The main body of a server backup battery, 500,000 a year, drops into a bay 139 × 19.6 mm under a lid at z 29 that accepts 10 N (datum: centre of its underside, y rearward, mm). At +x two holder bars, 6.5 and 4.3 wide at y −0.5 and 6.2, reach 1 mm in above z 1.6; at −x a latch enters 1 mm and needs the upper rear corner free for 35 × 4 × 7.5. Inside lie two 18.4 mm cells, 131.2 overall, on the axis y 0.2, z 10.35, pulling 12 N each in a shock and bonded to the floor by four beads of adhesive 28 mm long (x ±35, before and behind the axis), a 133.6 mm board at z 22.3 to 23.5, and a 0.9 mm front cover whose 0.5 to 0.6 mm barbs catch at y −1 (roof x 0; ends z 2.8 and 26.1) and y −4.9 (floor x ±17), while twelve wires leave forward between x −62 and −46.

The cells nearly fill the width, so the tray opens to the front, where a moulding core draws over only 18 mm at 0.6° draft. It is injection-moulded in flame-retardant PC-ABS.

The cells reach y 9.4 and the 1 mm back wall starts at 8.68, so a 7.4 mm slot runs behind them, in a 0.25 mm recess for a closing film. Four ribs, hollowed to the cells, act as saddles. The floor has 6 mm air slots right under the cells, so the adhesive beads beside the slots carry them; the front beads also stiffen the floor's free front strip at the cover's catches. End ribs stop the cells at ±65.85 mm, and drafted rails hold the board's ends with 0.15 mm above and below at the rear, about 0.3 mm at the front.

Grooves 1.1 mm deep take the holder's bars, and a 1.5 mm toe at their foot hooks under them.

A tongue 23 mm wide, 12.7 mm long and 0.9 mm thick rises 1.5 mm over the wires. The lid presses it down with about 6 N. Its slits run out of the roof's front edge, so the core still draws.

The part in FreeCAD (millimetres):

```python
"""Carrier."""

import FreeCAD as App
import Part
from FreeCAD import Vector
from math import atan, degrees, radians, tan

LENGTH, WIDTH, HEIGHT = 138.65, 19.36, 28.8
END, FRONT, BACK = LENGTH / 2, -WIDTH / 2, WIDTH / 2
WALL, ROOF, COVER_T, DRAFT, PLAY = 1.0, 1.2, 0.9, 0.6, 0.1
ROOM_X, CEILING = 67.2, HEIGHT - ROOF
RELIEF_X, RELIEF_Y, RELIEF_R = -33.6, 5.5, 0.8
RELIEF_Z = 20.8
TONGUE_X, TONGUE_Y, TONGUE_RISE, TONGUE_T, TONGUE_R = (-65, -42), (-9.1, 3.6), 1.5, 0.9, (1.5, 3.5)
TONGUE_SLIT = 0.6  # both slits run straight out of the roof's front edge, so that the core draws
TONGUE_ANGLE = degrees(atan(TONGUE_RISE / (TONGUE_Y[1] - TONGUE_Y[0])))
END_GROOVES = [(-4, 2.9), (3.9, 8.6)]
TOE_H = 1.5  # ledge at the grooves' foot
NOTCH_PITCH, NOTCH_W, NOTCH_BACK_W, NOTCH_Y = 33.5, 6.2, 4, -7.7
CORNER_X = 64.3
SILL = 3.6
SLOT_X, FLOOR_SLOT_W, BACK_SLOT_W = (2, 65.5), 6, 7.4
BACK_FILM, BACK_FILM_T = (135, 14), 0.25  # closes the back where the bay leaves no room for a moulded wall
SADDLE_X, SADDLE_Y = (-52, -18, 18, 52), 4.5
RIB_T, RAIL_X, RAIL_PLAY, STOP_PITCH = 1.3, 66.1, 0.15, 7
HOOK_W, CORNER_HOOK_W, HOOK_PLAY, CORNER_HOOK_Z, LOW_HOOK_X = 3.6, 2.2, 0.2, (2.8, 26.1), (-17, 17)
CATCH_Y = -1
LOW_CATCH_Y = -4.9
BARB_L = 1.3
LABEL_X = (-28.6, 67)
LABEL_Y = 8.7
LABEL_RIM = 1
LABEL_R = 1.3
RECESS = 0.15
CELL_D = 18.4
CELL_L = 65
CELL_R, CELL_Y, CELL_Z = CELL_D / 2, 0.2, 10.35
TROUGH_R, END_PLAY = CELL_R + PLAY / 2, 0.25  # the saddles and the cover are hollowed to the cells
TAB_T = 0.3
END_TAB_X = CELL_L + 1.5 * TAB_T
STOP_X = END_TAB_X + TAB_T / 2 + END_PLAY
BOARD_T = 1.2
BOARD_Z = 22.3


def block(xs, ys, zs):
    """A box between two values on each axis."""
    size = [abs(b - a) for a, b in (xs, ys, zs)]
    return Part.makeBox(*size, Vector(min(xs), min(ys), min(zs)))


def drafted(xs, zs, back, front):
    """A block that starts full size at its back and is drafted toward its front."""
    inset = (back - front) * tan(radians(DRAFT))
    left, right = sorted(xs)
    bottom, top = sorted(zs)
    return Part.makeWedge(
        left + inset, front, bottom + inset, bottom, left,
        right - inset, back, top - inset, top, right,
    )


def edge_at(shape, x, y, z):
    """The edge whose middle is nearest to a point."""
    point = Vector(x, y, z)
    return min(shape.Edges, key=lambda edge: edge.CenterOfMass.distanceToPoint(point))


def rounded(box, axis, radius):
    """A box with its edges along an axis rounded."""
    return box.makeFillet(radius, [edge for edge in box.Edges if abs(edge.Curve.Direction.dot(axis)) > 0.9])


def outline(corners, z):
    """A closed polygon at a height."""
    points = [Vector(x, y, z) for x, y in corners]
    return Part.makePolygon(points + points[:1])


def notch(x, rim=0):
    """The corners of a notch in the case's front edge, widened by rim."""
    mouth, back = NOTCH_W / 2 + 1.4 * rim, NOTCH_BACK_W / 2 + 0.7 * rim
    return [(x - mouth, FRONT), (x + mouth, FRONT), (x + back, NOTCH_Y + rim), (x - back, NOTCH_Y + rim)]


def corner_notch(rim=0):
    """The same at the right-hand corner, where it runs out through the end wall."""
    mouth, _, _, back = notch(CORNER_X + NOTCH_BACK_W / 2 + rim, rim)
    return [mouth, (END, mouth[1]), (END, back[1]), back]


def label_outline():
    """The corners of the label, which leaves a rim around the notches."""
    left, right = LABEL_X

    def at_edge(mouth, back):
        """Where a notch's flank crosses the label's front edge."""
        share = (-LABEL_Y - mouth[1]) / (back[1] - mouth[1])
        return (mouth[0] + share * (back[0] - mouth[0]), -LABEL_Y)

    corners = [(left, -LABEL_Y)]
    for x in (0, NOTCH_PITCH):
        a, b, c, d = notch(x, LABEL_RIM)
        corners += [at_edge(a, d), d, c, at_edge(b, c)]
    mouth, _, _, back = corner_notch(LABEL_RIM)
    corners += [at_edge(mouth, back), back, (right, back[1])]
    return corners + [(right, LABEL_Y), (left + 3.2, LABEL_Y), (left, LABEL_Y - 2.4)]


def carrier_room():
    """The inside of the carrier, drafted toward its open front."""
    inset = (WIDTH - WALL) * tan(radians(DRAFT))
    room = Part.makeWedge(
        -ROOM_X, FRONT, WALL, WALL + inset, -ROOM_X + inset,
        ROOM_X, BACK - WALL, CEILING, CEILING - inset, ROOM_X - inset,
    )
    rear = max(room.Faces, key=lambda face: face.CenterOfMass.y)
    room = room.makeFillet(WALL / 2, rear.Edges)
    return room.cut(block((-END, RELIEF_X + WALL), (RELIEF_Y - WALL, BACK), (RELIEF_Z - WALL, HEIGHT)))


def trough():
    """The room of the cells, between the end stops."""
    length = STOP_X - PLAY
    flat = CELL_D / 2 - WALL
    flats = block((-2 * length, 2 * length), (CELL_Y - CELL_D, CELL_Y + CELL_D), (CELL_Z - flat, CELL_Z + flat))
    return Part.makeCylinder(TROUGH_R, 2 * length, Vector(-length, CELL_Y, CELL_Z), Vector(1, 0, 0)).common(flats)


def tongue():
    """Springs from the rear of the roof and rises over the lead. A wire tucks in under its edge, and a lid presses it flush."""
    front = TONGUE_Y[0] - TONGUE_Y[1]
    spring = block(TONGUE_X, (front, 2 * PLAY), (-TONGUE_T, 0))
    for x, radius in zip(TONGUE_X, TONGUE_R):
        spring = spring.makeFillet(radius, [edge_at(spring, x, front, -TONGUE_T / 2)])
    spring.rotate(Vector(0, 0, 0), Vector(1, 0, 0), -TONGUE_ANGLE)
    spring.translate(Vector(0, TONGUE_Y[1], HEIGHT))
    return spring


carrier = block((-END, END), (FRONT, BACK), (0, HEIGHT)).cut(carrier_room())

# Saddles behind the cells, which also carry the board's rear edge
for x in SADDLE_X:
    top = BOARD_Z - RAIL_PLAY if x > RELIEF_X else RELIEF_Z
    carrier = carrier.fuse(drafted((x - RIB_T / 2, x + RIB_T / 2), (WALL / 2, top), BACK - WALL, SADDLE_Y))
carrier = carrier.removeSplitter().cut(trough())

# End stops for the cells and rails for the board; all but the upper rails also seat the cover
seat = FRONT + COVER_T
ribs = [
    (STOP_X, CELL_Z - STOP_PITCH / 2, seat),
    (STOP_X, CELL_Z + STOP_PITCH / 2, seat),
    (RAIL_X, BOARD_Z - RAIL_PLAY - RIB_T / 2, seat),
    (RAIL_X, BOARD_Z + BOARD_T + RAIL_PLAY + RIB_T / 2, NOTCH_Y + 2 * WALL),
]
for side in (-1, 1):
    for x, z, front in ribs:
        xs = (side * x, side * (ROOM_X + WALL / 2))
        carrier = carrier.fuse(drafted(xs, (z - RIB_T / 2, z + RIB_T / 2), BACK - WALL, front))
carrier = carrier.removeSplitter()

# Relief of the rear corner
carrier = carrier.cut(drafted((-END - 1, RELIEF_X), (RELIEF_Z, HEIGHT + 1), BACK, RELIEF_Y)).removeSplitter()
carrier = carrier.makeFillet(RELIEF_R, [edge_at(carrier, RELIEF_X, BACK, (RELIEF_Z + HEIGHT) / 2)])

# Pocket for the holder's latch
pocket_x = (-END, -ROOM_X - WALL)
carrier = carrier.cut(block(pocket_x, (NOTCH_Y + WALL, RELIEF_Y - WALL), (WALL, CEILING)))
carrier = carrier.cut(block(pocket_x, (NOTCH_Y + WALL, BACK - WALL), (WALL, RELIEF_Z - WALL)))

# Ribs for the holder's slot, and the toe that hooks under it
for groove in END_GROOVES:
    carrier = carrier.cut(block((ROOM_X + WALL, END), groove, (TOE_H, HEIGHT)))

# Notches in the front edges and corners
for z in (0, HEIGHT - SILL):
    corner = Part.Face(outline(corner_notch(), z)).extrude(Vector(0, 0, SILL))
    carrier = carrier.cut(corner).cut(corner.mirror(Vector(0, 0, 0), Vector(1, 0, 0)))
    for x in (-NOTCH_PITCH, 0, NOTCH_PITCH):
        carrier = carrier.cut(Part.Face(outline(notch(x), z)).extrude(Vector(0, 0, SILL)))

# Air slots under the cells
for side in (-1, 1):
    slot = block(
        [side * x for x in SLOT_X],
        (CELL_Y - FLOOR_SLOT_W / 2, CELL_Y + FLOOR_SLOT_W / 2),
        (0, 2 * WALL),
    )
    carrier = carrier.cut(rounded(slot, Vector(0, 0, 1), 1.5))

# Slot behind the cells, in the recess of the film that closes it
carrier = carrier.cut(
    block((-STOP_X + PLAY, STOP_X - PLAY), (SADDLE_Y, BACK), (CELL_Z - BACK_SLOT_W / 2, CELL_Z + BACK_SLOT_W / 2))
)
film_l, film_h = (size + 4 * PLAY for size in BACK_FILM)
film = block((-film_l / 2, film_l / 2), (BACK - BACK_FILM_T, BACK), (CELL_Z - film_h / 2, CELL_Z + film_h / 2))
carrier = carrier.cut(rounded(film, Vector(0, 1, 0), 1))

# Windows for the cover's barbs
half = HOOK_W / 2 + HOOK_PLAY
catch = (CATCH_Y - HOOK_PLAY, CATCH_Y + BARB_L + 0.3)
carrier = carrier.cut(block((-half, half), catch, (HEIGHT - 2 * WALL, HEIGHT)))
for x in LOW_HOOK_X:
    carrier = carrier.cut(block((x - half, x + half), (LOW_CATCH_Y - HOOK_PLAY, 0), (0, 2 * WALL)))
for side in (-1, 1):
    for z in CORNER_HOOK_Z:
        zs = (z - CORNER_HOOK_W / 2 - HOOK_PLAY, z + CORNER_HOOK_W / 2 + HOOK_PLAY)
        carrier = carrier.cut(block((side * (ROOM_X - 0.2), side * (ROOM_X + WALL)), catch, zs))

# Recess for the label
label_play = 0.25
label = Part.Face(outline(label_outline(), HEIGHT - RECESS).makeOffset2D(label_play, 2))
label = label.extrude(Vector(0, 0, RECESS))
label_corners = [
    (LABEL_X[0] - label_play, -LABEL_Y - label_play),
    (LABEL_X[1] + label_play, NOTCH_Y + LABEL_RIM - label_play),
    (LABEL_X[1] + label_play, LABEL_Y + label_play),
]
label = label.makeFillet(LABEL_R + label_play, [edge_at(label, x, y, HEIGHT - RECESS / 2) for x, y in label_corners])
carrier = carrier.cut(label)

carrier = carrier.cut(
    block((TONGUE_X[0] - TONGUE_SLIT, TONGUE_X[1] + TONGUE_SLIT), (FRONT, TONGUE_Y[1]), (CEILING - WALL, HEIGHT))
).fuse(tongue())

result = carrier.removeSplitter()
Part.show(result)
```
